Design the piece that seats a microplate in its carrier and lets go when the carrier is fully out. Datum: middle of the nest's rear wall, x right, y rearwards, z from the carrier's underside.

- The plate must end up against the right and front walls. Its rear left corner then lies at x -42.4, y -0.6, rounded to 3.2; its base flange spans z 2 to 4.4.
- A slot 12 wide, centred on x -44, runs from y -10 to 41. Free height is z 3 to 7.3. A side opening at y 26 to 41 leads out to the left.
- A coil spring of 3.8 outside, on x -44 and z 5, pushes forwards from a seat at y 58: free length 31, 0.26 N/mm.
- As the carrier runs out, a fixed wall left of x -62.3 comes from the front and ends at y 32. Nothing may pass x -66.5.

Plates are wiped with ethanol. 1,000 a year.

A flat piece can do both jobs, so I cut it by laser from 4 mm acetal sheet, which slides on aluminium without grease. That leaves 0.3 mm of play in height.

The front is cut at 45 degrees and touches the plate's round corner. One spring then pushes equally towards both walls: with the spring at 24 mm, (31 - 24) x 0.26 = 1.8 N each way, before friction.

A lug 6 mm wide reaches out to x -65, with its front at y 28. The fixed wall overlaps it by 2.7 mm and moves it 4 mm back, against 2.9 N. That force acts about 20 mm beside the spring and tries to twist the pusher. The body is therefore 40 mm long and 11.6 mm wide in the 12 mm slot: the slot's walls carry 2.9 x 20 / 40 = 1.4 N each, too little to jam it.

The part in build123d (millimetres):

```python
"""Pusher. x and y run from the brief's datum; z = 0 is the pusher's underside, which lies at the brief's z 3."""

from build123d import *

def span(size, middle=0):
    return middle - size / 2, middle + size / 2


NEST_W = 86.2
NEST_L = 128.4
PLATE_L = 127.76
PLATE_W = 85.48
PUSHER_X = -44
PUSHER_W = 11.6
PUSHER_T = 4
LUG_X = -65
LUG_Y = (28, 34)

left, right = span(PUSHER_W, PUSHER_X)
slant = PLATE_W - NEST_W / 2 + PLATE_L - NEST_L - 3.2 * (2 - 2 ** 0.5)  # its face meets the plate's round corner at 45 degrees
with BuildPart() as pusher:
    with BuildSketch():
        Polygon((left, -6), (-6 - slant, -6), (right, right + slant), (right, LUG_Y[1]), (LUG_X, LUG_Y[1]), (LUG_X, LUG_Y[0]), (left, LUG_Y[0]), align=None)
    extrude(amount=PUSHER_T)

result = pusher.part
```
